A toy ant needs clear wings that tremble as it walks and survive being sat on; 400,000 a year, sent loose in a flat carton. Each is held only at its root, in the slot of a moving plastic link 1.5 mm thick. The slot is made for a sheet of 0.3 mm. A bump in it, 2.7 mm long and as wide as the link, passes through the wing, and the slot's closed end lies 5.1 mm from the bump's middle. A child slides the wing in and swivels it about the bump, from over the ant's back to out beside the legs. It should look like an insect's wing from a metre away.

A part that gets bent should be made of something that springs back. PET film of 0.3 mm does, and it stays clear. A moulded wing this thin and about 88 mm long would be hard to fill, while a steel-rule die cuts the outline and hole from sheet in one stroke.

The hole is 3.2 mm. The bump measures √(2.7² + 1.5²) = 3.1 mm across its corners, so the wing can turn right round it with little slack. About the hole the root is an arc of 4.7 mm radius, which stays 0.4 mm clear of the slot's end over most of the swivel.

From there the outline widens into a large outer lobe, with notches in the edge that suggest a fore and a hind wing. The bottoms of the notches are rounded by 0.5 mm, so that the film does not start to tear there.

The model, in FreeCAD:

```python
"""Wing."""

import math
import FreeCAD as App
import Part
from FreeCAD import Vector

FILM = 0.3
WING_HOLE = 3.2
WING_ROOT = 4.7
WING_EDGES = [[(2, 10.5), (10, 20.8), (15, 28.5), (19, 35.8), (23.2, 41.2)], [(24.6, 40.6), (25, 38), (25.1, 33.4)], [(35, 41), (43.6, 47.3)], [(45, 46.9), (45.3, 45), (45, 41.2)],
              [(55, 47), (63, 50.4), (67.3, 50.2), (68.6, 47), (66, 40.7), (57, 30.4), (47, 22), (38, 16.1)], [(40.5, 15.8), (42.2, 14.9)], [(35, 9.4), (25, 4.1), (14, -0.2)]]


def spline(points):
    curve = Part.BSplineCurve()
    curve.interpolate([Vector(*p) for p in points])
    return curve.toShape()


def round_corner(before, after, radius):
    """The parameters where the rounding leaves one edge and joins the next, and its arc."""
    end, start = before.LastParameter, after.FirstParameter
    for _ in range(30):
        u, v = before.derivative1At(end), after.derivative1At(start)
        turn = u.cross(v).z
        axis = Vector(0, 0, math.copysign(1, turn))
        to_centre_u, to_centre_v = axis.cross(u).normalize(), axis.cross(v).normalize()
        # Both edges, offset by the radius, meet at the arc's centre
        gap = after.valueAt(start) + to_centre_v * radius - before.valueAt(end) - to_centre_u * radius
        end += gap.cross(v).z / turn
        start += gap.cross(u).z / turn
    a, b = before.valueAt(end), after.valueAt(start)
    centre = a + to_centre_u * radius
    middle = centre - (to_centre_u + to_centre_v).normalize() * radius
    return end, start, Part.Arc(a, middle, b).toShape()


def wing_outline():
    """About its hole. The round root clears the closed end of the link's slot."""
    outer, inner = (Vector(WING_ROOT * math.cos(math.radians(turn)), WING_ROOT * math.sin(math.radians(turn)), 0) for turn in (130, 265))
    edges = [[outer, (-1.3, 5)] + WING_EDGES[0]] + [[a[-1]] + b for a, b in zip(WING_EDGES, WING_EDGES[1:])]
    edges[-1] += [(3, -4.1), inner]
    splines = [spline(points) for points in edges]
    starts = [s.FirstParameter for s in splines]
    ends = [s.LastParameter for s in splines]
    arcs = [Part.Arc(outer, Vector(-WING_ROOT, 0, 0), inner).toShape()]
    for k in (1, 3, 4, 5):
        ends[k], starts[k + 1], arc = round_corner(splines[k], splines[k + 1], 0.5)
        arcs.append(arc)
    sides = [s.Curve.toShape(start, end) for s, start, end in zip(splines, starts, ends)]
    return Part.Face(Part.Wire(Part.sortEdges(arcs + sides)[0]))


def make_wing():
    bottom = Vector(0, 0, -FILM / 2)
    wing = wing_outline().translated(bottom).extrude(Vector(0, 0, FILM))
    return wing.cut(Part.makeCylinder(WING_HOLE / 2, FILM, bottom))


result = make_wing()
Part.show(result)
```
